Design the first pinion for three small gearboxes in a floor robot: two that drive wheels, one that drives a brush.

- It sits on a knurled 2.0 mm motor shaft. Distances below are from the motor's front face; the shaft is free from 1.8 to 5.8 mm.
- Wheel gearbox: it turns a 48-tooth acetal wheel, module 0.5, 20 degrees, profile shift -0.3, at a centre distance of 15.0 mm. Teeth from 2.0 to 5.4 mm.
- Brush gearbox: a 38-tooth acetal wheel of the same form at 12.5 mm. Teeth from 2.6 to 5.6 mm.
- Motor torque at stall: 25 mN m for the wheels, 12 mN m for the brush.
- Greased, closed in, indoors; 5,200 to 5,800 rpm.
- 300,000 pinions a year.

Both centre distances give the same answer: 2 × 15.0 / 0.5 − 48 = 12 teeth, and 2 × 12.5 / 0.5 − 38 = 12. One pinion therefore does all three jobs.

Twelve teeth at 20 degrees would be undercut. A profile shift of +0.3 just prevents that, since (17 − 12) / 17 = 0.29, and it matches the wheels' -0.3 without changing the centres.

The width of 3.8 mm, from 2.0 to 5.8 mm, covers both wheels' teeth. At stall the tooth force is 25 / 3 = 8.3 N. Over 3.4 mm of mesh this bends the teeth with about 16 MPa (form factor 0.3).

It is moulded in PA6, which runs well against acetal and stretches over a knurl without cracking. The 1.95 mm bore is a press fit and leaves 1.5 mm of wall under the teeth. The gate is a pin point on the end face, clear of the flanks.

CAD program (CadQuery, mm):

```python
"""Motor pinion. Its end at z = 0 sits 2.0 mm from the motor's front face."""

import math
import cadquery as cq


def polar(r, degrees):
    return (r * math.cos(math.radians(degrees)), r * math.sin(math.radians(degrees)))


def gear_outline(module, teeth, shift=0.0, backlash=0.12):
    """Involute teeth of 20 degrees, the first on +x."""
    pitch, pressure = module * teeth / 2, math.radians(20)
    base, tip, root = pitch * math.cos(pressure), pitch + module * (1 + shift), pitch - module * (1.25 - shift)
    involute = lambda r: math.sqrt((r / base) ** 2 - 1) - math.acos(base / r)
    half = lambda r: math.degrees((module * (math.pi / 2 + 2 * shift * math.tan(pressure)) - backlash / 2) / (2 * pitch) + involute(pitch) - involute(r))
    radii = (base, (base + tip) / 2, tip)
    outline = cq.Workplane("XY").moveTo(*polar(base, -half(base)))
    for k in range(teeth):
        centre, after = 360 * k / teeth, 360 * (k + 1) / teeth
        up, down = ([polar(r, centre + side * half(r)) for r in radii] for side in (-1, 1))
        outline = (
            outline.threePointArc(up[1], up[2])
            .lineTo(*down[2])
            .threePointArc(down[1], down[0])
            .lineTo(*polar(root, centre + half(base)))
            .lineTo(*polar(root, after - half(base)))
            .lineTo(*polar(base, after - half(base)))
        )
    return outline.close()


SHIFT = 0.3  # the pinions' profile shift; the wheels give it back


def pinion(module, teeth, bore, width):
    body = gear_outline(module, teeth, SHIFT).extrude(width)
    return body.cut(cq.Workplane("XY").circle(bore / 2).extrude(width))


result = pinion(0.5, 12, 1.95, 3.8)
```
